Design the inboard side plate of the welded end carriage that steers our gantry. Datum: rail head top, middle of the carriage; y runs along the rail.

- Two 25 mm axles at y = ±430, z = 62.5, up to 6 kN each.
- Top plate: underside at z = 215. End plates: inner faces 1,101 apart.
- A drive shelf, 320 long and 12.7 thick, butts against the plate's inboard face with its top at z = -53. It brings 7.1 kN of pinion thrust along y.
- Guide roller nuts and a limit switch stand inside at y = ±525, z = 22 to 41. A fitter must reach them from inboard, and the switch's cable leaves at z = 75.
- Track clamps pass underneath and reach up to z = -77.

Spatter and dust are constant. Ten a year.

The thrust enters well below the wheels, so the plate itself reaches down to the shelf. A 360 mm wide apron carries the 7.1 kN in its own plane, at 7,100 / (360 x 9.5) = 2 MPa. It is 20 mm wider than the shelf at each end, which leaves room for the weld. It stops at z = -59, half-way down the shelf's edge, so a second weld fits from below and the track clamps pass 18 mm beneath.

Two windows, 70 x 100 mm with rounded corners, lie at y = ±500 and z = 75. They give access to rollers and switch, and 90 mm of plate remains above them. Left open, they let spatter and dust in on rollers, switch and rail. So each window has two tapped M5 holes, at y = ±500, z = 135 and at y = ±480, z = 15, for a cover of 1.5 mm steel, 90 x 136 mm, with a rubber-edged slot for the switch's cable. The two covers are separate parts, asked of the end carriage's designer; the gantry mustn't cut without them. The lower hole lies off the middle line to clear the block that carries the rollers, which is welded to the plate's other face from y = ±500 outward.

The plate is 9.5 mm S235, laser-cut in one outline. The M5 holes are drilled and tapped. The axle holes are reamed to 25 mm only on the welded frame, in line with those of the opposite plate, because welding would pull finished holes out of line.

The model, in CadQuery:

```python
"""Guide cheek. The master carriage's inner cheek: guide rollers and limit switches are set through its windows.

y and z are the brief's; x = 0 is the plate's inboard face, with +x outboard.
The axle holes are drawn at their reamed size; the laser cuts them 2 mm smaller.
"""

import cadquery as cq

T95 = 9.53
T127 = 12.7
WHEEL_BEARING = (25, 33.6, 52, 15)
TRUCK_L = 1120
TRUCK_H = 235
TRUCK_UNDER = 5
TRUCK_TOP_T = 20
CHEEK_L = TRUCK_L - 2 * T95
CHEEK_TOP = TRUCK_H - TRUCK_TOP_T
WHEEL_D = 125
WHEELBASE = 860
SHELF_Z = -53
APRON_L, APRON_FOOT, APRON_R = 360, SHELF_Z - T127 / 2, 10  # it ends half-way down the shelf's edge, and is welded to it from below
CHEEK_WINDOW, CHEEK_WINDOW_AT = (70, 100), (500, 75)
COVER_SCREWS = ((500, 135), (480, 15))  # y, z; the lower one clears the roller block


def holes(d, points, depth):
    return cq.Workplane("YZ").pushPoints(points).circle(d / 2).extrude(depth)


def make_inner_cheek():
    """Its apron reaches down to the drive shelf, and takes the pinion's thrust in its own plane."""
    half = [(APRON_L / 2, APRON_FOOT), (APRON_L / 2, TRUCK_UNDER), (CHEEK_L / 2, TRUCK_UNDER), (CHEEK_L / 2, CHEEK_TOP)]
    apron_corners = cq.selectors.BoxSelector(
        (-1, -APRON_L / 2 - 1, APRON_FOOT - 1), (T95 + 1, APRON_L / 2 + 1, TRUCK_UNDER + 1)
    )
    return (
        cq.Workplane("YZ")
        .polyline(half + [(-y, z) for y, z in half[::-1]])
        .close()
        .extrude(T95)
        .edges("|X")
        .edges(apron_corners)
        .fillet(APRON_R)
        .cut(holes(WHEEL_BEARING[0], [(-WHEELBASE / 2, WHEEL_D / 2), (WHEELBASE / 2, WHEEL_D / 2)], T95))
    )


windows = (
    cq.Workplane("YZ")
    .pushPoints([(side * CHEEK_WINDOW_AT[0], CHEEK_WINDOW_AT[1]) for side in (-1, 1)])
    .rect(*CHEEK_WINDOW)
    .extrude(T95)
    .edges("|X")
    .fillet(10)
)

cheek = make_inner_cheek().cut(windows)
cheek = cheek.cut(holes(5, [(side * y, z) for y, z in COVER_SCREWS for side in (-1, 1)], T95))  # tapped M5 for the windows' covers, drawn at the thread's outside

result = cheek
```
